- Sits on a rotating 35 mm axle and keeps a chain sprocket at its distance from a bearing.
- Between the bearing's inner ring, 47 across, and the sprocket's hub, 65 across, there is 7.5 mm.
- An M20 x 1.5 nut clamps the bearing's inner ring, this part and the sprocket against a collar on the axle, with some 40 kN.
- The bearing's fixed housing surrounds the first 1.5 mm with a 72 mm bore; it must not be touched.
- Slides on by hand during bench assembly.
- Grease and some damp, inside a closed hull.
- 200 needed yearly.

All the clamping force passes through this ring, so what matters is two flat, parallel ends. I turn it from S235 tube, 45 outside and 7.5 long.

At 45 it stays within the bearing ring's 47, so it presses only on the part that turns, and it clears the fixed housing by 13.5 all round. The bore is 35.2, which slides over the axle by hand and still keeps the ring central.

Small 0.5 chamfers at three of the four edges leave about 490 mm2 on the smaller end face. Under 40 kN that is some 81 MPa, well inside what mild steel bears, so hardening would gain nothing. Zinc plating keeps rust off in the damp hull.

The model, in CadQuery:

```python
"""Axle spacer."""

import cadquery as cq

BULKHEAD_X = 255
SHAFT_D = 35
UCF_RING = (-6.5, 36.4, 47)  # inner ring: from, to, outside diameter
TEETH_X, AXLE_HUB_BACK = 318, 10  # from the hull's middle to the outer face of the sprocket's teeth, where they sit farthest out; how far the hub stands out beyond them
COLLAR_X = TEETH_X + AXLE_HUB_BACK
TOOTH_W = 9
DRIVE_HUB = 30
AXLE_HUB = DRIVE_HUB + TOOTH_W + 2 * AXLE_HUB_BACK  # length of the sprocket's hub; on half of the axles it is turned end for end, which leaves this spacer the same


def sleeve(d, bore_d, length, edge=0.5):
    r, b = d / 2, bore_d / 2
    return (
        cq.Workplane("XZ")
        .polyline([(b + edge, 0), (r, 0), (r, length - edge), (r - edge, length), (b + edge, length), (b, length - edge), (b, edge)])
        .close()
        .revolve(360, (0, 0), (0, 1))
    )


AXLE_SPACER = (45, SHAFT_D + 0.2, COLLAR_X - AXLE_HUB - BULKHEAD_X + UCF_RING[0])

result = sleeve(*AXLE_SPACER)
```
